Please design the rear edge member of a service platform, 4,340 mm long between its end boards. Seven floor joists, each 40 wide and 80 mm high, butt against its front face: at the middle, and at 430, 1,290 and 2,150 mm to either side. The floor sheet lies on top, level with the joists' upper faces.

Guard-rail posts are welded to its back face at 320, 1,200 and 2,080 mm either side of the middle. A person leaning on the rail can load one post with 462 N, 1,144 mm above the member's mid-height. A wheel or a foot may also put 2 kN on the edge between two joists. It is used indoors and painted with the platform; 12 are made a year.

Twist decides this member, because every push on the guard rail tries to roll it. A closed section resists that best, so I choose S235 hollow section, 40 x 80 x 4 mm, sawn to 4,340 mm.

One post brings in 462 x 1.144 = 529 N m. If it all goes to one side, the stress is 529,000 / (2 x 36 x 76 x 4) = 24 MPa. Each post stands within 110 mm of a joist, so the twist has only a short way to go.

A 2 kN load midway between joists 860 mm apart gives 430 N m and about 26 MPa in bending.

The 80 mm height equals the joists', so their ends weld on all round and the floor lies flat across both. One length does it, without a splice.

The part in CadQuery (millimetres):

```python
"""Platform edge, drawn at its place in the room: x from its middle, back face at y = 1750, underside at z = 2750."""

import cadquery as cq

TUBE_WALL = 4
PLATFORM_X = 2170
PLATFORM_Z = 2750
PLATFORM_BACK = 1750
JOIST_W = 40
JOIST_H = 80


def hollow_section(w, h, wall, length):
    """EN 10219 tube, its corners twice the wall."""
    bore = cq.Workplane("XY").box(length, w - 2 * wall, h - 2 * wall).edges("|X").fillet(wall)
    return cq.Workplane("XY").box(length, w, h).edges("|X").fillet(2 * wall).cut(bore)


result = hollow_section(JOIST_W, JOIST_H, TUBE_WALL, 2 * PLATFORM_X).translate(
    (0, PLATFORM_BACK - JOIST_W / 2, PLATFORM_Z + JOIST_H / 2)
)
```
